Each slide of a training robot runs on hardened 16 mm rods and needs an end stop that the fitter can set anywhere along a rod; with two slides, that makes 200 a year. A rubber ring, 24 mm across, lies against the stop's face, and a bushing runs into it. If a student's program overruns, the motor pushes with up to 1 kN. The stop also holds an M8 x 1 proximity switch, parallel to the rod, with a 13 mm nut. The switch faces a steel flag on the moving block that begins 17 mm from the rod's axis and extends 24 mm sideways. On one side a carriage plate passes 26 mm from that axis.

A hardened rod can't sensibly be drilled, so the stop has to hold by friction. I mill it from 8 mm flat 6061-T6 with a 16 mm bore, a 1.5 mm slit and one M4 screw across the slit, 17 mm from the rod.

With about 3.5 kN in the screw and a friction coefficient of 0.15, the two halves hold at least 2 × 0.15 × 3,500 = 1,050 N. The rod lies between the screw and the solid side, so leverage adds to that. The real slipping force should still be tested.

The switch is screwed through the solid side, 15 mm across and 15 mm out from the rod's axis. That is 21 mm away, so its whole 8 mm face looks at steel. Its nut passes the carriage with at least 2.5 mm to spare, and the clamp's own nose ends at 22 mm.

The model, in CadQuery:

```python
"""Rod clamp."""

import cadquery as cq

CLEARANCE = {3: 3.4, 4: 4.5, 5: 5.5, 6: 6.6, 8: 9}
LEAD_IN = 0.5
ROD_D = 16
CLAMP_T, CLAMP_W, CLAMP_NOSE, CLAMP_TAIL, CLAMP_SLIT, CLAMP_SCREW_X, CLAMP_CORNER = 8, 28, 22, 26, 1.5, -17, 3
SENSOR_AT = (15, -15)
SENSOR_D = 8


def seat(d, depth, lead=LEAD_IN):
    """A bored seat with a lead-in."""
    return (
        cq.Workplane("XZ")
        .polyline([(0, 0), (d / 2 + lead, 0), (d / 2, -lead), (d / 2, -depth), (0, -depth)])
        .close()
        .revolve(360, (0, 0), (0, 1))
    )


def clamp_blank():
    half, lobe = CLAMP_W / 2, SENSOR_AT[1] - 7
    inner_corner = cq.selectors.NearestToPointSelector((-4, -half, CLAMP_T / 2))
    return (
        cq.Workplane("XY")
        .polyline([(-CLAMP_TAIL, -half), (-4, -half), (10, lobe), (CLAMP_NOSE, lobe), (CLAMP_NOSE, half), (-CLAMP_TAIL, half)])
        .close()
        .extrude(CLAMP_T)
        .edges(cq.selectors.ParallelDirSelector(cq.Vector(0, 0, 1)) - inner_corner)
        .fillet(CLAMP_CORNER)
        .edges(inner_corner)
        .fillet(8)
    )


slit = cq.Workplane("XY").box(CLAMP_TAIL, CLAMP_SLIT, CLAMP_T, centered=(False, True, False)).translate((-CLAMP_TAIL, 0, 0))

result = (
    clamp_blank()
    .cut(slit)
    .cut(seat(ROD_D, CLAMP_T).translate((0, 0, CLAMP_T)))
    .copyWorkplane(cq.Workplane("XY", origin=(*SENSOR_AT, CLAMP_T)))
    .hole(SENSOR_D, CLAMP_T)
    .copyWorkplane(cq.Workplane("XZ", origin=(CLAMP_SCREW_X, -CLAMP_W / 2, CLAMP_T / 2)))
    .cboreHole(4, CLEARANCE[4], CLAMP_W / 2)
)
```
